The order console on our kiosk is a folded steel hood, 1.5 mm thick, that hangs on the front wall. I need the member that closes its rear and holds it to that wall; it is welded into the hood.

Take the console's middle as x = 0 and the floor as z = 0. The hood is 468 wide, and its inner faces are at z 773.5 and 988.5 along the wall. Four M5 screws, 8 long, come from behind through the 2 mm wall at x ±200, z 800 and 960.

Cables enter through the wall at x 0, z 880. A fitter must also reach through the rear to clamp the screen and card reader, so keep at least 300 x 140 open there.

A customer may lean with 200 N on the front edge, 182 from the wall. Output is 200 kiosks a year.

The lean gives 200 N x 0.182 m = 36 N m. Over the 160 mm between the screw rows that is about 230 N, or 115 N on each upper screw.

The screws can only be turned from behind, so this piece must hold the threads. I choose 5 mm S235 plate: it gives six turns of M5 without nuts or inserts, and welds to the hood. It is a flat laser-cut blank with four tapped holes.

The plate is 468 mm wide and 214.5 mm high, which leaves 0.5 mm at the bottom, along the wall, for fitting. A window of 340 x 160 mm with 20 mm corners lets hands and cables through. What remains is a closed frame, 64 mm wide at the sides, where the screws sit, and 27 mm at top and bottom.

The part in CadQuery (millimetres):

```python
"""Console back."""

import cadquery as cq

CONSOLE_W = 468
CONSOLE_SIDE = ((0, 990), (-48, 990), (-184, 818), (-176, 788), (0, 772))
CONSOLE_T = 1.5
CONSOLE_SCREWS = [(x, z) for x in (-200, 200) for z in (800, 960)]
CONSOLE_BACK = 5


low, high = CONSOLE_SIDE[-1][1] + CONSOLE_T + 0.5, CONSOLE_SIDE[0][1] - CONSOLE_T
window = (
    cq.Workplane("XZ")
    .center(0, (low + high) / 2)
    .rect(340, 160)
    .extrude(CONSOLE_BACK)
    .edges("|Y")
    .fillet(20)
)
screws = cq.Workplane("XZ").pushPoints(CONSOLE_SCREWS).circle(5 / 2).extrude(CONSOLE_BACK)
back = (
    cq.Workplane("XZ")
    .center(0, (low + high) / 2)
    .rect(CONSOLE_W, high - low)
    .extrude(CONSOLE_BACK)
    .cut(window)
    .cut(screws)
)

result = back
```
